- Carries the push of a crowning screw to the lower blade's bed in a sheet-metal shear, so that the middle of the bed can be bowed by tenths of a millimetre.
- Rear end: flat against the bed plate's front face, at mid-length, square to it.
- Front end: 324 from that face. The flat tip of an M16 set screw presses here. The screw sits in a welded truss and may be a few millimetres off the axis.
- Load: 19 kN in compression, from 60 Nm on the screw's key. Nothing guides the front end sideways except friction at the tip.
- Lies inside a table box, out of reach once that is closed.
- Needed: 60 a year.

This is a column, 324 long, fixed at one end and counted as free at the other. Buckling decides its diameter, so plain round bar in mild steel is enough: sawn to length and welded to the bed.

With 30 mm diameter I = 39,800 mm⁴, and Euler's formula gives π² x 210,000 x 39,800 / (2 x 324)² = 196 kN. That would be 277 N/mm², above the 235 at which mild steel yields, so the rod is too stout for this formula. Tetmajer's line for mild steel suits its slenderness of 2 x 324 / 7.5 = 86: it buckles at (310 - 1.14 x 86) x 707 = 150 kN, eight times the load. A rod as thin as the screw, 16 mm, would buckle at 16 kN, below the 19 kN it has to carry. Plain compression is only 19,000 / 707 = 27 N/mm².

The wide end also forgives the truss's welding errors: the 16 mm screw can sit 7 off centre and still bear fully on the face. It then bends the rod too, with 19,000 x 7 / 2,650 = 50 N/mm², or 57 once the rod's own bow is counted. With the compression that makes 84 N/mm², little more than a third of yield. The ends stay flat as sawn, with no seat for the tip.

The part in OpenSCAD (millimetres):

```openscad
// Crown strut.

$fn = 96;

FRONT_Y = -425;
APRON_T = 10;
BED_Y = -41;
CROWN_SCREW = 50;
CROWN_TIP = FRONT_Y + APRON_T + CROWN_SCREW;

cylinder(d = 30, h = BED_Y - CROWN_TIP);
```
